We need 2,000 a year of the driven gear that turns a robot's forearm reducer. It sits on the reducer's hollow shaft, 45.02 mm in diameter, whose 6 mm key rises 2.5 mm, and meshes at 69 mm centres with a motor pinion of 40 teeth, module 1.5, 20°, for a reduction of 1.3. Measured from the motor wall, the shaft seat runs from 44 to 58 mm, the pinion's teeth from 43 to 59 mm, and another gear's teeth end at 41 mm, those of its pinion, also at 69 mm centres, at 42 mm; peak torque is 11 N m, often reversed, at up to 3,100 rpm in grease.

The ratio and the centres fix the teeth: 40 × 1.3 = 52, and 1.5 × (40 + 52)/2 = 69 mm. That makes the gear 81 mm across. I use the whole 14 mm of the seat as face width; the pinion stands 1 mm over on each side, and 3 mm remain to the neighbouring gear, 2 mm to its pinion.

The tooth force is low, 11/0.039 = 280 N, so reversing wear decides the material rather than strength. The gear is turned and hobbed from 16MnCr5 and case-hardened. The bore is ground to 45 mm afterwards, for a light press on the shaft.

A plain ring is enough, since 12 mm of steel remain between keyway and tooth roots. The key comes fixed in the reducer's shaft, so the keyway is 6.1 mm wide to go over it, and retaining compound fills the play. Each tooth is thinned by 0.03 mm for backlash.

CAD program (CadQuery, mm):

```python
"""J4 gear. The motor wall's face, on which the motors sit, is at z = 100, so the seat's 44 to 58 mm are z = 144 to 158."""

from math import acos, cos, degrees, pi, radians, sin, tan
import cadquery as cq


def polar(radius, angle):
    return cq.Vector(radius * cos(radians(angle)), radius * sin(radians(angle)), 0)


BACKLASH = 0.02  # off each spur tooth, in modules; the flanks are ground after hardening
KEY_RISE = 2.5  # above the shaft, DIN 6885
KEY_ROOF = 0.2
KEY_PLAY = 0.1  # a gear's keyway is so much wider where the key comes with a motor or reducer; the key is bedded in retaining compound, which fills the play

module, teeth = 1.5, 52
start, end = 144, 158
outside, bore = 81, 45
edge = 0.5
key = 6


def half_tooth(module, teeth, radius, play):
    """Half the angle that an involute tooth of 20 degrees spans at a radius."""
    base = module * teeth / 2 * cos(radians(20))
    roll = acos(min(base / radius, 1))
    return degrees((pi / 2 - play / module) / teeth + tan(radians(20)) - radians(20) - tan(roll) + roll)


def toothed(m, n, play):
    """The outline of n teeth of module m."""
    root, tip = m * (n / 2 - 1.25), m * (n / 2 + 1)
    radii = [root + 0.3 * m + (tip - root - 0.3 * m) * k / 5 for k in range(6)]
    flank = [polar(r, -half_tooth(m, n, r, play)) for r in radii]
    foot = half_tooth(m, n, radii[0], play) + degrees(0.25 * m / root)

    side = cq.Edge.makeSpline(flank)
    fillet = cq.Edge.makeTangentArc(flank[0], side.tangentAt(0) * -1, polar(root, -foot))
    crest = cq.Edge.makeThreePointArc(flank[-1], polar(tip, 0), cq.Vector(flank[-1].x, -flank[-1].y, 0))
    gap = cq.Edge.makeThreePointArc(polar(root, foot), polar(root, 180 / n), polar(root, 360 / n - foot))
    tooth = [fillet, side, crest, side.mirror("XZ"), fillet.mirror("XZ"), gap]

    return cq.Wire.assembleEdges([
        e.rotate(cq.Vector(0, 0, 0), cq.Vector(0, 0, 1), 360 * k / n) for k in range(n) for e in tooth
    ])


blank = (
    cq.Workplane("XY", origin=(0, 0, start))
    .circle(outside / 2)
    .circle(bore / 2)
    .extrude(end - start)
    .faces("|Z")
    .edges()
    .chamfer(edge)
)

rim = cq.Workplane("XY").add(toothed(module, teeth, BACKLASH * module)).toPending().extrude(end + 1)

keyway = cq.Workplane("XY", origin=(0, 0, start)).box(
    bore / 2 + KEY_RISE + KEY_ROOF, key + KEY_PLAY, end - start, centered=(False, True, False)
)

result = blank.intersect(rim).cut(keyway)
```
